A robot's helmet is made of two thin ABS shells that meet in the middle plane, and it needs a base that joins them underneath and fastens them to the neck. The shells' inner surface is supplied; they end 1,187 mm above the floor. The neck carries a round rim, 108 mm in diameter, up to 1,192 mm. Behind the face stands an upright lug, 34 mm wide, whose front lies 50 mm ahead of the neck's axis, with two M4 threads 10 mm either side of the middle at 1,229 mm. Screws are driven from the front through the open face. Somebody may push the head with 90 N at 1,292 mm. One per robot, 200 a year.

I make one ring with one upright tongue. The ring is 12 mm high, and where it meets the shells it is trimmed to their inside less a 0.2 mm glue line. ABS is chosen so that it bonds to the shells. Its 109 mm bore drops over the neck's rim with 0.5 mm all round, which centres the head before the screws go in.

The tongue is 36 mm wide and 10 mm thick at the two screw holes, and thickens to 17 mm toward the ring. A push of 90 N bends it most across the two holes, 63 mm below the push, where 27 mm of width are left: 90 × 63 / 450 mm³ is about 13 MPa.

Printing suits the sculpted edge at 200 a year. The part is printed upright with support, so the load pulls across the layers; that strength is to be tested.

CAD program (FreeCAD, mm):

```python
"""Head sill. Both shells are bonded on it."""

import math

import FreeCAD as App
import Part
from FreeCAD import Vector

UP = Vector(0, 0, 1)
FORWARD = Vector(-1, 0, 0)
SIDES = (-1, 1)  # left, right


def polar(r, angle):
    return r * math.cos(math.radians(angle)), r * math.sin(math.radians(angle))


def circle_of(count, r, first=0):
    return [polar(r, first + 360 * k / count) for k in range(count)]


WALL = 3
BOND = 0.2
HEAD = [  # from the face back: crown (x, z), underside (x, z), half width, fullness
    ((-104, 1377), (-104, 1207), 85, 2.0), ((-92, 1382), (-91, 1199), 92, 2.04), ((-75, 1388), (-72, 1189), 100, 2.1), ((-42, 1396), (-35, 1177), 110, 2.25),
    ((-10, 1399), (3, 1171), 115, 2.35), ((22, 1396), (42, 1172), 114, 2.4), ((52, 1388), (80, 1180), 109, 2.4),
    ((76, 1376), (109, 1192), 97, 2.3), ((93, 1360), (126, 1210), 78, 2.2), ((106, 1338), (131, 1237), 49, 2.1),
    ((115, 1316), (129, 1264), 24, 2.0), ((120, 1303), (127, 1277), 12, 2.0), ((123.5, 1292), (124.5, 1288), 2, 2.0)]
CHIN_Z = 1187
COLLAR_BORE = 112
LUG_X, LUG_Y, LUG_Z, LUG_T = -50, 10, 1229, 10  # screws between head sill and the neck's lug


def pad(size, r, z0, z1, x=0):
    """A rectangle with corners of radius r, centred on x, from z0 to z1."""
    dx, dy = size[0] / 2 - r, size[1] / 2 - r
    centres = [(x + dx, dy), (x - dx, dy), (x - dx, -dy), (x + dx, -dy)]
    arcs = [Part.makeCircle(r, Vector(cx, cy, z0), UP, 90 * k, 90 * k + 90) for k, (cx, cy) in enumerate(centres)]
    edges = []
    for arc, following in zip(arcs, arcs[1:] + arcs[:1]):
        edges += [arc, Part.makeLine(arc.Vertexes[-1].Point, following.Vertexes[0].Point)]
    return Part.Face(Part.Wire(edges)).extrude(UP * (z1 - z0))


def closed_curve(points):
    curve = Part.BSplineCurve()
    curve.interpolate(Points=points, PeriodicFlag=True, Parameters=[float(k) for k in range(len(points) + 1)])
    return Part.Wire([curve.toShape()])


def largest_face(shape):
    return max(shape.Faces, key=lambda f: f.Area)


def skull(inset=0):
    """The head as one solid."""
    rings = []
    for crown, under, half, fullness in HEAD:
        top, bottom = (Vector(x, 0, z) for x, z in (crown, under))
        ring = []
        for c, s in circle_of(24, 1, 270):
            size = (abs(c) ** fullness + abs(s) ** fullness) ** (1 / fullness)
            ring.append((top + bottom) * 0.5 + (Vector(0, half * c, 0) + (top - bottom) * (s / 2)) * (1 / size))
        rings.append(ring)
    if inset:
        side = largest_face(skull())
        normals = [[side.normalAt(*side.Surface.parameter(p)) for p in ring] for ring in rings]
        normals[0] = [Vector(0, n.y, n.z) * (1 / (1 - n.x ** 2)) for n in normals[0]]  # both end sections stay flat
        normals[-1] = [sum(normals[-1], Vector()).normalize()] * 24
        rings = [[p - n * inset for p, n in zip(ring, ways)] for ring, ways in zip(rings, normals)]
    # solid, not ruled, not closed, degree up to 8
    return Part.makeLoft([closed_curve(ring) for ring in rings], True, False, False, 8)


# the skin of the head, with its seam along the crown, clear of the sill
skin = largest_face(skull(WALL + BOND)).Surface
skin.setUPeriodic()
skin.setUOrigin((skin.NbUKnots + 1) // 2)

# the skin splits the pad, and the piece inside the head is by far the largest
pieces, _ = pad((160, 138), 66, CHIN_Z + 2, CHIN_Z + 14, 10).generalFuse([skin.toShape()])
part = max(pieces.Solids, key=lambda s: s.Volume)
part = part.cut(Part.makeCylinder((COLLAR_BORE - 3) / 2, 20, Vector(0, 0, CHIN_Z)))

points = [(LUG_X - 18, CHIN_Z + 12), (LUG_X - 2, CHIN_Z + 12), (LUG_X, CHIN_Z + 14), (LUG_X, LUG_Z + 7), (LUG_X - LUG_T, LUG_Z + 7), (LUG_X - LUG_T, LUG_Z - 6)]
outline = Part.makePolygon([Vector(x, -18, z) for x, z in points + points[:1]])
lug = Part.Face(outline).extrude(Vector(0, 36, 0))
for s in SIDES:
    lug = lug.cut(Part.makeCylinder(4.5 / 2, LUG_T, Vector(LUG_X, s * LUG_Y, LUG_Z), FORWARD))

result = part.fuse(lug)
Part.show(result)
```
